A mower's head slides over soil and stone on one runner at each side, 160 a year. The part is the runner's face on the ground. From the rotor's axis, which is 250 mm above the ground, the head's side plate has its lower edge 239 mm down, from 297 mm ahead to 414 behind. Its nose reaches 389 mm ahead at 41 mm down, and must not strike stumps. An upright web, 9.5 mm thick, lies flat on that plate's outside; it is cut to follow the part and welded to it. Each runner carries about 4.3 kN, and is pushed forward and dragged back all day.

Abrasion decides the material: wear steel of 450 HB, 9.5 mm thick. It needs no hardening, and it can be cut, folded and welded as delivered.

The strip is 60 mm wide. Its flat part lies on the ground for about 690 mm and ends 6 mm behind the side plate's lower edge. At 4.3 kN that is about 0.1 MPa on the soil, so it glides forward and doesn't dig in. Dragged back, a strip that stopped there would dig in: it would end in a square edge on the ground, 9.5 mm high, and nothing would lift that over soil, roots or stones. So the strip runs on from there into a third bend, 45° upward with the same 90 mm inner radius, and ends in 31 mm of straight, which rests on the die while the bend is pressed. That takes it 92 mm further back and its underside 51 mm up; a stone taller than that still meets its end. The web's designer is asked to carry the web 85 mm further back, to where the strip's upper face ends, with its lower edge cut to this bend.

In front it turns up in two bends of about 45° each, and ends 205 mm above the ground, just ahead of the plate's nose. Stones and low stumps meet a ramp before they meet the head. The ramp steepens from 47 mm above the ground and is nearly upright from 117 mm, so a taller stump stops the runner instead of passing under it. Hard steel cracks if folded sharply, so the inner bend radius is 90 mm, over nine times the thickness. That also makes a smoother runner. There are no holes to wear out; the weld to the web holds it.

The part in CadQuery (millimetres):

```python
"""Skid sole. x to the rear, z up from the ground, y = 0 in the middle of its width; the rotor's axis is at x = -1648, z = 250."""

import math
import cadquery as cq

T10 = 9.53
SKID_SOLE, SOLE_W = [(-2040, 205), (-2036, 75), (-1955, 0), (-1187, 0), (-1136, 51)], 60  # the rear turns up too, for when it is dragged back
RADIUS = 90  # inside the folds

line = [cq.Vector(x, z) for x, z in SKID_SOLE]
ways = [(b - a).normalized() for a, b in zip(line, line[1:])]
setbacks = [0, *((RADIUS + T10) * math.tan(v.getAngle(w) / 2) for v, w in zip(ways, ways[1:])), 0]

# the flats between the folds, along the ground side and back along the upper side
lower, upper = [], []
for a, b, way, start, end in zip(line, line[1:], ways, setbacks, setbacks[1:]):
    p, q = a + way * start, b - way * end
    inward = cq.Vector(-way.y, way.x) * T10
    lower = [*lower, (p, q)]
    upper = [(q + inward, p + inward), *upper]

profile = cq.Workplane("XZ").moveTo(lower[0][0].x, lower[0][0].y).lineTo(lower[0][1].x, lower[0][1].y)
for p, q in lower[1:]:
    profile = profile.tangentArcPoint((p.x, p.y), relative=False).lineTo(q.x, q.y)
profile = profile.lineTo(upper[0][0].x, upper[0][0].y).lineTo(upper[0][1].x, upper[0][1].y)
for p, q in upper[1:]:
    profile = profile.tangentArcPoint((p.x, p.y), relative=False).lineTo(q.x, q.y)

result = profile.close().extrude(SOLE_W / 2, both=True)
```
